In a small greased gearbox this wheel takes the drive from a brass worm and passes it to a larger gear. It turns on a fixed 5 mm steel pin between two 8.6 mm bosses, 14.2 mm apart; the lower boss's face is the datum. The worm has two right-handed starts, normal module 0.8, 11.5° lead angle and 8.03 mm pitch diameter; its axis is 10.2 mm up and 15.03 mm from the pin. The larger gear has 41 straight teeth of module 0.8 with a profile shift of -0.3, lies from 0 to 5.9 mm, and its axis is 21.6 mm away. Steps of 13.5:1 and 41:13 are wanted. The wheel carries 0.19 N·m at 630 rpm, and 0.34 N·m at the motor's limit. The moulds have no turning cores; 100,000 a year.

The ratios fix 27 helical teeth and a 13-tooth pinion, made as one piece so that no joint carries the torque. Acetal slides well on the brass worm and the steel pin.

The blank and its straight pinion are moulded. The helical teeth are then hobbed, since they would not draw from a straight-opening mould.

The pinion runs from 0 to 6.5 mm, the wheel from there to 13.9 mm. That clears the larger gear's top by 0.6 mm, puts the worm's axis at the middle of the 7.4 mm face, and leaves 0.3 mm of end play. A profile shift of +0.3 keeps the 13 teeth from being undercut and matches the gear's -0.3. Between pinion root and bore 1.8 mm remains.

The wheel is hollowed from above to a 2 mm web and, under the finished teeth, a rim of about 2 mm. The blank is moulded without these teeth, so its rim is 3.9 mm thick, nearly twice the web, and does not shrink evenly with it. Hobbing trues the teeth afterwards, but voids in the thick rim would weaken them: the blank must be gated at its rim, since the thinner web freezes first and would cut off a feed from the hub, the mould's pressure must be held until the gate has frozen, and the first blanks must be cut open to look for voids. The bore is 5.2 mm, with a chamfer to find the pin.

CAD program (CadQuery, mm):

```python
"""Worm wheel. The pin is the z axis, and the lower boss's face, the datum, lies at z = 34.8."""

import math
import cadquery as cq

WALL = 2
DRAFT = 1
WORM_M = 0.8
WORM_ANGLE = 11.5
WORM_TEETH = 27
FAST_M = 0.8
PINION_TEETH = 13
SHIFT = 0.3
THINNED = 0.1
FAST_ANGLE = 5
LOW_Z, STEP_Z, HIGH_Z, GEAR_GAP = 34.8, 40.7, 48.7, 0.6
PIN_D = 5
PIN_BOSS_D = 8.6
PIN_PLAY = 0.2
MOTOR_Z = 45
WORM_PITCH = math.pi * WORM_M / math.cos(math.radians(WORM_ANGLE))
WORM_WHEEL_D = WORM_TEETH * WORM_PITCH / math.pi
SEAT_Z = STEP_Z + GEAR_GAP


def lean(height, draft=DRAFT):
    return abs(height) * math.tan(math.radians(draft))


def boss(d, z0, z1, draft=DRAFT):
    """A round boss or core, d across at z0 and narrowing toward z1."""
    cone = cq.Solid.makeCone(
        d / 2, d / 2 - lean(z1 - z0, draft), abs(z1 - z0), cq.Vector(0, 0, z0), cq.Vector(0, 0, z1 - z0)
    )
    return cq.Workplane(obj=cone)


def bore(d, z0, z1):
    return cq.Workplane(origin=(0, 0, z0)).circle(d / 2).extrude(z1 - z0)


def lead_in(d, z, way, size=0.4):
    """The chamfer at the mouth of a bore that runs from z along way."""
    return boss(d + 2 * size, z, z + way * size, 45)


def polar(r, degrees):
    return r * math.cos(math.radians(degrees)), r * math.sin(math.radians(degrees))


def gear_plan(z, module, teeth, turn, shift=0, helix=0):
    """Involute teeth of 20 degrees, one of them on +x turned by turn, drawn at height z."""
    slant, flank = math.cos(math.radians(helix)), math.tan(math.radians(20))
    pitch = module * teeth / 2 / slant
    base, root, tip = pitch * math.cos(math.atan(flank / slant)), pitch + (shift - 1.25) * module, pitch + (shift + 1) * module
    thickness = module * (math.pi / 2 + 2 * shift * flank) / slant - THINNED
    roll = lambda r: math.tan(math.acos(base / r)) - math.acos(base / r)
    half = lambda r: math.degrees(thickness / (2 * pitch) + roll(pitch) - roll(max(r, base)))
    radii = [max(base, root + module / 4) + (tip - max(base, root + module / 4)) * f for f in (0, 0.15, 0.4, 0.7, 1)]
    foot = half(radii[0]) + math.degrees(0.1 * module / root)
    plan = cq.Workplane(origin=(0, 0, z)).moveTo(*polar(root, turn - foot))
    for a in (turn + 360 * k / teeth for k in range(teeth)):
        rising = [polar(r, a - half(r)) for r in radii]
        falling = [polar(r, a + half(r)) for r in reversed(radii)]
        plan = (
            plan.lineTo(*rising[0])
            .spline(rising[1:], includeCurrent=True)
            .lineTo(*falling[0])
            .spline(falling[1:], includeCurrent=True)
            .lineTo(*polar(root, a + foot))
            .threePointArc(polar(root, a + 180 / teeth), polar(root, a + 360 / teeth - foot))
        )
    return plan.close()


def ring_core(radii, z0, z1):
    return boss(2 * radii[1], z0, z1).cut(boss(2 * radii[0], z1, z0))


def worm_wheel_core():
    return ring_core((PIN_BOSS_D / 2, WORM_WHEEL_D / 2 - 3.1), HIGH_Z, SEAT_Z + WALL)


face = HIGH_Z - SEAT_Z
twist = math.degrees(face * math.tan(math.radians(WORM_ANGLE)) / (WORM_WHEEL_D / 2))
teeth = gear_plan(
    SEAT_Z, WORM_M, WORM_TEETH, twist * (SEAT_Z - MOTOR_Z) / face, helix=WORM_ANGLE
).twistExtrude(face, twist)

result = (
    gear_plan(LOW_Z, FAST_M, PINION_TEETH, FAST_ANGLE, SHIFT)
    .extrude(SEAT_Z - LOW_Z)
    .union(teeth)
    .cut(worm_wheel_core())
    .cut(bore(PIN_D + PIN_PLAY, LOW_Z, HIGH_Z))
    .cut(lead_in(PIN_D + PIN_PLAY, LOW_Z, 1))
)
```
